Drives a cable clamp in a fuse disconnector; 300,000 a year. Distances run forward from the copper face on which its tip stands.

- Turning it must draw a threaded cage forward by 9.8 mm. The cage has 4 mm of M8 x 1 thread, and its front face starts at 5.05 mm.
- Clamping torque: 3.5 N m, with a 4 mm hexagon key through a 6 mm hole in the case, whose front lies at 26.6 mm.
- When the clamp is undone, the screw must stay in place. Two fixed ribs, 9.4 mm apart, stand across its way from 18.9 mm on.
- The tip turns on soft copper under about 2.2 kN.
- It must resist corrosion in indoor air.

At this volume the screw is headed from 23MnB4 wire, its socket formed in the same process, and its thread rolled. It is then hardened and tempered to carry the clamping force and zinc plated.

The cage's front travels to 5.05 + 9.8 = 14.85 mm, so a 16 mm shank leaves just over 1 mm under the head. The head is 12 mm across, wider than the 9.4 mm between the ribs, so they hold it when the clamp is undone. It is 2.6 mm high and ends at 18.6 mm, which leaves 0.3 mm of play.

The 4 mm socket is 3 mm deep and runs slightly into the shank; this gives the key a good hold without a taller head. A 0.6 mm chamfer at the tip starts the thread and takes the sharp edge off the face that turns on the copper.

The model, in CadQuery:

```python
"""Terminal screw."""

import math

import cadquery as cq

THREAD = 8
SCREW_LENGTH = 16
HEAD_D, HEAD_HEIGHT, KEY, KEY_DEPTH = 12, 2.6, 4, 3  # socket for a hexagon key 4, ISO 2936

screw = (
    cq.Workplane("XY")
    .circle(THREAD / 2)
    .extrude(SCREW_LENGTH)
    .faces("<Z")
    .edges()
    .chamfer(0.6)
    .faces(">Z")
    .workplane()
    .circle(HEAD_D / 2)
    .extrude(HEAD_HEIGHT)
    .faces(">Z")
    .edges()
    .fillet(0.5)
    .faces(">Z")
    .workplane()
    .polygon(6, KEY / math.cos(math.radians(30)))
    .cutBlind(-KEY_DEPTH)
)

result = screw
```
